This part closes a pool cleaner's motor box from below, at depths to 5 m, and carries what lies on the box's floor.

Datum: the box's rim plane and pump axis. The rim is 99 × 326 mm, with a 3 mm sealing cord in a groove 3.9 mm wide and 2.3 mm deep, 77 × 303 mm along its middle, and 3.5 mm screws at ±45 by ±29, ±87 and ±145. Inside, the opening is 70.6 × 296.6 mm. A board stands 8 mm above the rim on four 2.9 mm screws at ±25 by 47 and 133. At the other end lies a 52 mm gearmotor, from −42 to −142, its underside 14 mm up; a knock must not bend its mount. Under it goes a sachet 40 × 56 × 12 mm, centred at −85.

The unit stands on four feet at ±28 by ±158, each with a 7.4 mm spigot 1.8 mm high and a 4.2 mm screw. The pair at −158 locates it; the other may be 1 mm out in length. We need 20,000 a year.

The cord needs a flat, stiff face, so the lid is a plain plate of PP-GF30, 3.5 mm thick, moulded with its sprue in the middle of the outer face. At 5 m the strip across the 70.6 mm opening sees about 15 MPa, even if the ribs are ignored.

A low wall, 5 mm high, enters the box with 0.2 mm a side and centres the lid before the screws go in. Five cross ribs stiffen the plate. Two of them stand 56.8 mm apart, face to face, and hold the 56 mm sachet. One of these carries a taller web that ends 0.3 mm below the gearmotor: it doesn't touch in use, but props the motor in a knock.

Four posts lift the board by 8 mm. Outside, two round seats 2 mm deep fit the locating feet. The other two seats run out through the edge as slots, and their screw holes are long too, so the unit isn't forced when the lengths differ.

The model, in CadQuery:

```python
"""Box lid. The box's rim plane lies at z = 62, and the pump's axis is the z axis."""

import math
import cadquery as cq

BOTH = (-1, 1)
DRAFT = 0.6
PILOT, CLEAR = {2.9: 2.3, 3.5: 2.8, 4.2: 3.3}, {2.9: 3.2, 3.5: 3.9, 4.2: 4.6}  # holes for thread-forming screws
DRIVE_Z = 102
BOX = (74, 300)
BOX_Z = (62, 178)
BOX_R = 14
RIM = (99, 326)
BOX_LID_T = 3.5
RIB_PITCH = 29
RIM_SCREWS = [(a * 45, k * RIB_PITCH) for a in BOTH for k in range(-5, 6, 2)]
BOX_FEET, FOOT_FLOAT = [(a * 28, b * 158) for a in BOTH for b in BOTH], 1.1  # the feet beside the gearmotor locate the box; the far ones lie in slots
BOARD_AT = (0, 90, 70)
BOARD_SCREWS = [(a * 25, b * 43) for a in BOTH for b in BOTH]


def pin(d, z0, z1, at=(0, 0), draft=DRAFT):
    """A boss or core pin, d across at z0, which narrows toward z1."""
    length = abs(z1 - z0)
    less = length * math.tan(math.radians(draft))
    return cq.Workplane(obj=cq.Solid.makeCone(d / 2, d / 2 - less, length, cq.Vector(*at, z0), cq.Vector(0, 0, z1 - z0)))


def pad(size, radius, z0, z1, at=(0, 0), draft=DRAFT):
    """A pad, rib or pocket with round corners, of that size at z0, which narrows toward z1."""
    sections = []
    for z, less in ((0, 0), (z1 - z0, abs(z1 - z0) * math.tan(math.radians(draft)))):
        section = cq.Sketch().rect(size[0] - 2 * less, size[1] - 2 * less)
        if radius:
            section = section.vertices().fillet(radius - less)
        sections.append(section.moved(cq.Location(cq.Vector(0, 0, z))))
    return cq.Workplane("XY", origin=(*at, z0)).placeSketch(*sections).loft(ruled=True)


def foot_hole(d, z0, z1, at):
    """A hole for a foot of the motor box: round beside the gearmotor, and long at the far end, where the two mouldings' lengths differ."""
    if at[1] < 0:
        return cq.Workplane("XY", origin=(*at, z0)).circle(d / 2).extrude(z1 - z0)
    return pad((d, d + 2 * FOOT_FLOAT), d / 2 - 0.2, z0, z1, at, draft=0)


def make_box_lid():
    top = BOX_Z[0]
    posts = [(BOARD_AT[0] + x, BOARD_AT[1] + y) for x, y in BOARD_SCREWS]
    lid = (
        pad(RIM, 10, top, top - BOX_LID_T)
        .union(pad((BOX[0] - 3.8, BOX[1] - 3.8), BOX_R - 1.9, top, top + 5, draft=2))
        .cut(pad((BOX[0] - 8.6, BOX[1] - 8.6), BOX_R - 4.3, top, top + 6, draft=-1))
    )
    for at in posts:
        lid = lid.union(pin(6.6, top, BOARD_AT[2], at))
    for y in (-114.5, -55.5, 0, 36, 90):
        lid = lid.union(pad((BOX[0] - 7, 2.2), 0, top, top + 4, (0, y)))
    lid = lid.union(pad((20, 2.4), 0, top, DRIVE_Z - 26.3, (0, -55.5)))  # props the gearmotor in a knock

    lid = (
        lid.copyWorkplane(cq.Workplane("XY", origin=(0, 0, BOARD_AT[2])))
        .pushPoints(posts)
        .hole(PILOT[2.9] + 0.1, BOARD_AT[2] - top + 0.8)
        .copyWorkplane(cq.Workplane("XY", origin=(0, 0, top)))
        .pushPoints(RIM_SCREWS)
        .hole(CLEAR[3.5])
    )
    for at in BOX_FEET:
        lid = lid.cut(foot_hole(CLEAR[4.2], top - BOX_LID_T, top, at))

    # seats for the spigots of the feet: the far ones run out through the edge
    for x, y in BOX_FEET:
        if y < 0:
            seat = pin(7.8, top - BOX_LID_T, top - BOX_LID_T + 2, (x, y))
        else:
            seat = pad((7.8, 20), 3.7, top - BOX_LID_T, top - BOX_LID_T + 2, (x, y + 6 - FOOT_FLOAT))
        lid = lid.cut(seat)
    return lid


result = make_box_lid()
```
